Two of these tie a pair of upright plates together, one under a small helicopter's engine and one behind it. Each carries a thin steel sheet.

- The plates' inner faces are 90 mm apart. Each is 2.28 mm thick, with one 4.5 mm hole for an M4 screw 12 mm long.
- The sheet lies flat on one side of the bar. It is held by two M4 screws 8 mm long, 45 mm apart and centred between the plates.
- One sheet is a heat shield. The other steadies the engine's rear end, with about 100 N across in a hard landing.
- Sixty a year, and the same part in both places.

The part is a spacer with four threads, so I saw it from 12.7 mm square bar in 6061 and tap it in a jig. The length is 90 mm, the gap between the plates. The sawn ends must be square, since they clamp against the plates and, with only one screw each, keep the bar from turning.

Each end has an M4 thread 11 mm deep. The screw enters 9.7 mm after the plate, so it clamps before it bottoms. The two threads for the sheet run straight through the bar, 22.5 mm to each side of the middle. About 7 mm of metal lies between them and the drilled ends of the other threads.

A round bar would be lighter, but the sheet needs a flat seat. As the holes are symmetrical, the bar fits either way round and in both places.

CAD program (build123d, mm):

```python
"""Shield bar."""

from build123d import *

PITCH = {3: 0.5, 4: 0.7, 5: 0.8, 6: 1.0, 8: 1.25, 10: 1.5}
BAR = 12.7
TAIL_Y = 45
Y = Vector(0, 1, 0)
Z = Vector(0, 0, 1)
TOP = (Align.CENTER, Align.CENTER, Align.MAX)


def drill(spots, axis, d, depth, lead=0.0):
    """Holes that go in against axis from those spots."""
    with Locations(*[Plane(Vector(p), z_dir=axis) for p in spots]):
        Cylinder(d / 2, depth, align=TOP, mode=Mode.SUBTRACT)
        if lead:
            Cone(d / 2, d / 2 + lead, lead, align=TOP, mode=Mode.SUBTRACT)


def tap(spots, axis, d, depth):
    """Blind threads, drilled three pitches deeper."""
    drill(spots, axis, d, depth)
    drill(spots, axis, round(d - PITCH[d] + 0.001, 1), depth + 3 * PITCH[d])


with BuildPart() as bar:
    Box(BAR, 2 * TAIL_Y, BAR)
    drill([(0, s * TAIL_Y / 2, BAR / 2) for s in (-1, 1)], Z, 4, BAR)
    for s in (-1, 1):
        tap([(0, s * TAIL_Y, 0)], Y * s, 4, 11)

result = bar.part
```
